Last piece of a six-axis robot arm: it joins the final reducer to whatever tool the dealer fits.

- Tool side: ISO 9409-1-31.5-4-M5, so a 40 mm spigot, a 20 mm recess, four M5 and one 5 mm dowel on a 31.5 mm circle.
- Reducer side: output disc 40 mm across, with eight M3 threads on the same 31.5 mm circle, 22.5° off the dowel and then every 45°, and a 5 mm dowel hole 6 mm deep in line with the tool's dowel.
- Tool face: 10 mm ahead of the output's face.
- The reducer's fixed housing starts 4 mm behind the output's face.
- Torque: 18 N m peak about the axis, 23 N m across it; 5 kg payload.
- The joint's zero must be visible from outside. The fixed mark is a notch 4 mm wide in the wrist's nose, 12 mm behind the output's face and in line with the dowel at zero.
- 120 a year.

Thirteen holes share one 31.5 mm circle: four M5, eight M3 and the dowel. At 22.5° spacing their centres are 6.1 mm apart. The M3 heads sink into 5.8 mm counterbores, which leave 0.7 mm of metal to the M5 threads. Steel C45 suits such thin webs and threads that dealers use again and again.

The piece is turned from bar, then drilled, reamed and tapped. A rim 44 mm across reaches 2 mm over the output disc and centres the flange on it, and stays 2 mm clear of the fixed housing. One dowel hole goes right through, so a single long pin locates both reducer and tool.

At 18 N m each M3 carries 18 / 0.01575 / 8 = 143 N, which friction holds. The counterbores are 3.5 mm deep, so no head stands above the tool face. A notch in the rim marks zero.

CAD program (FreeCAD, mm):

```python
"""Tool flange."""

import math
import FreeCAD as App
import Part
from FreeCAD import Vector

CLEAR = {2: 2.4, 3: 3.4, 4: 4.5, 5: 5.5, 6: 6.6, 8: 9, 12: 13.5}


class TWIST_GEAR:
    outd = 40
    opcd = 31.5
    on = 8


PILOT_DEPTH = 2
SLIP = 0.03  # a pilot is this much under its bore


class ZERO_NOTCH:
    wide = 4
    deep = 1.5


class FLANGE:  # ISO 9409-1-31.5-4-M5
    d = 40
    rim = 44
    t = 10
    recess = 20
    pcd = 31.5
    m = 5
    dowel = 4.98
    counterbore = 5.8


def polar(r, angle):
    return r * math.cos(math.radians(angle)), r * math.sin(math.radians(angle))


def circle_of(pcd, n, start=0):
    return [polar(pcd / 2, start + k * 360 / n) for k in range(n)]


def turned(points):
    """A body of revolution about Z, through (diameter, z); a third number chamfers that corner."""
    corners = [Vector(p[0] / 2, 0, p[1]) for p in points]
    profile = []
    for i, p in enumerate(points):
        corner = corners[i]
        if len(p) > 2:
            for neighbour in (corners[i - 1], corners[(i + 1) % len(corners)]):
                along = (neighbour - corner).normalize()
                profile.append(corner + along * p[2])
        else:
            profile.append(corner)
    face = Part.Face(Part.makePolygon(profile + [profile[0]]))
    return face.revolve(Vector(0, 0, 0), Vector(0, 0, 1), 360)


def holes(part, z, spots, d, depth):
    """Holes from height z down into the part."""
    return part.cut([Part.makeCylinder(d / 2, depth, Vector(x, y, z - depth)) for x, y in spots])


def notch(part, z, r, angle, wide=ZERO_NOTCH.wide, deep=ZERO_NOTCH.deep):
    """A milled notch from r out through the rim. Two that meet across a joint mark its zero."""
    cutter = Part.makeBox(15, wide, deep, Vector(r, -wide / 2, z - deep))
    upright = [e for e in cutter.Edges if e.BoundBox.ZLength > deep / 2]
    cutter = cutter.makeFillet(1.7, upright)
    cutter.rotate(Vector(0, 0, 0), Vector(0, 0, 1), angle)
    return part.cut(cutter)


FLANGE_SCREWS = circle_of(TWIST_GEAR.opcd, TWIST_GEAR.on, 22.5)
FLANGE_DOWEL = polar(FLANGE.pcd / 2, 90)

f = FLANGE
flange = turned([
    (TWIST_GEAR.outd + SLIP, 0),
    (TWIST_GEAR.outd + SLIP, -PILOT_DEPTH, 0.4),
    (f.rim, -PILOT_DEPTH, 0.4),
    (f.rim, 4, 0.5),
    (f.d - 0.02, 4),
    (f.d - 0.02, f.t, 0.4),
    (f.recess, f.t, 0.5),
    (f.recess, 4),
    (12, 4),
    (12, 0),
])
flange = holes(flange, f.t, circle_of(f.pcd, 4, 45), f.m, f.t)
flange = holes(flange, f.t, [FLANGE_DOWEL], f.dowel, f.t)
flange = holes(flange, f.t, FLANGE_SCREWS, CLEAR[3], f.t)
flange = holes(flange, f.t, FLANGE_SCREWS, f.counterbore, 3.5)
flange = notch(flange, 4, f.d / 2 + 0.5, 90)

result = flange
Part.show(result)
```
